- Joins a spin coater's hollow motor shaft to its pull-off chuck, carrying torque and vacuum.
- Heights are from the shaft's upper end, on its axis.
- Shaft: 16.97 mm diameter, 3.5 mm bore, with two opposite flats 8 mm from the axis, centred at -23 mm.
- Chuck: rests at +7 mm. Its 31.81 mm socket reaches down to -9.5 mm. Two 3.1 mm holes, 8 mm deep and 11.5 mm from the axis, take the drive. It is pulled off by hand, and must find its drive before anything grips it.
- Rotating seal: a 38.16 mm socket from -29.5 mm up to a shoulder at -14 mm, with an O-ring at -17.5 mm. It runs 0.5 mm from fixed ribs.
- A fixed face lies at -30 mm.
- Peak torque 0.35 N m, up to 12,000 rpm, suction 0.7 bar or better, solvent vapour.
- Make 400 a year.

This piece sets how true the chuck and the rotating seal run. Its 17 mm bore and 38.1 mm flange are therefore turned in one chucking. The 31.75 mm head and its top face, which centre and carry the chuck, are then turned with that flange held in soft jaws bored in place to its size. Stainless 316 stands the solvent vapour in the vacuum and holds the set screws' threads.

The bore is 29 mm deep and stops on the shaft's end. Two M4 set screws press on the flats, where the peak torque makes 0.35 N m / 0.008 m = 44 N. An O-ring in the bore lies 12 mm above them, so their holes stay outside the vacuum.

The 31.75 mm head carries the chuck. Two 3 mm pins stand 7 mm out of its top and take 0.35 / (2 × 0.0115) = 15 N each. The chuck's O-ring lies 11 mm below the top, and the 16.5 mm deep socket reaches it only in the last 5.5 mm. The pins have entered by then. The ring is squeezed 13%, from 1.78 to 1.55 mm, so that a hand can still pull the chuck off.

CAD program (OpenSCAD, mm):

```openscad
// Shaft adapter. Its lower end is at z = 0, so the shaft's upper end is at z = 29.
// The constants that end in _Z are heights from the bench on which the machine stands.

$fn = 96;

eps = 0.01;

EDGE = 0.5;
PUSH_PLAY = 0.06;  // of sockets that go on by hand, and that an O-ring grips
TOP_BEARING = [17, 22.8, 35, 10];
SHAFT_Z = 67;
SHAFT_L = 169;
SHAFT_BORE = 3.5;
ADAPTER_Z = 207;
ADAPTER_H = 36;
ADAPTER_D = 31.75;
ADAPTER_FLANGE_D = 38.1;
ADAPTER_FLANGE_H = 15;
SET_SCREW_Z = 213;
SHAFT_RING_Z = 225;
SOCKET_RING_Z = 232;
DRIVE_PIN_D = 3;
DRIVE_PIN_L = 14;
DRIVE_PIN_R = 11.5;
DRIVE_PIN_DRILL = 2.8;
GROOVE = [2.4, 1.4];  // for 1.78 cord: groove's width, and the squeezed height
SLIDING_H = 1.55;  // the rings of what is pulled off by hand are squeezed only 13%, so that they slide
CHUCK_SOCKET_D = ADAPTER_D + PUSH_PLAY;

bore_r = TOP_BEARING[0] / 2;
flange_r = ADAPTER_FLANGE_D / 2;
head_r = ADAPTER_D / 2;
floor_z = SHAFT_Z + SHAFT_L - ADAPTER_Z;

// A hole that goes down from the origin.
module hole(d, depth) {
    translate([0, 0, -depth])
        cylinder(d = d, h = depth + eps);
}

// An annular groove about the z axis.
module ring_cut(r0, r1, z0, z1) {
    rotate_extrude()
        translate([r0, z0])
            square([r1 - r0, z1 - z0]);
}

// The groove of an O-ring that seals on mate_d: outward from a shaft (1) or inward from a bore (-1).
module radial_groove(mate_d, z, way, height = GROOVE[1]) {
    width = GROOVE[0];
    a = mate_d / 2 - way;
    b = mate_d / 2 + way * height;
    ring_cut(min(a, b), max(a, b), z - width / 2, z + width / 2);
}

module adapter() {
    difference() {
        rotate_extrude()
            polygon([
                [bore_r + EDGE, 0],
                [flange_r, 0],
                [flange_r, ADAPTER_FLANGE_H - 1.5],
                [flange_r - EDGE, ADAPTER_FLANGE_H],
                [head_r, ADAPTER_FLANGE_H],
                [head_r, ADAPTER_H - 1.5],
                [head_r - EDGE, ADAPTER_H],
                [SHAFT_BORE / 2, ADAPTER_H],
                [SHAFT_BORE / 2, floor_z],
                [bore_r, floor_z],
                [bore_r, EDGE]
            ]);

        radial_groove(2 * bore_r, SHAFT_RING_Z - ADAPTER_Z, 1);
        radial_groove(CHUCK_SOCKET_D, SOCKET_RING_Z - ADAPTER_Z, -1, SLIDING_H);

        // set screws
        translate([flange_r + 1, 0, SET_SCREW_Z - ADAPTER_Z])
            rotate([0, 90, 0])
                hole(4, ADAPTER_FLANGE_D + 2);

        // drive pins
        for (a = [90, 270])
            rotate([0, 0, a])
                translate([DRIVE_PIN_R, 0, ADAPTER_H]) {
                    hole(DRIVE_PIN_D, DRIVE_PIN_L / 2);
                    hole(DRIVE_PIN_DRILL, DRIVE_PIN_L / 2 + 1);
                }
    }
}

adapter();
```
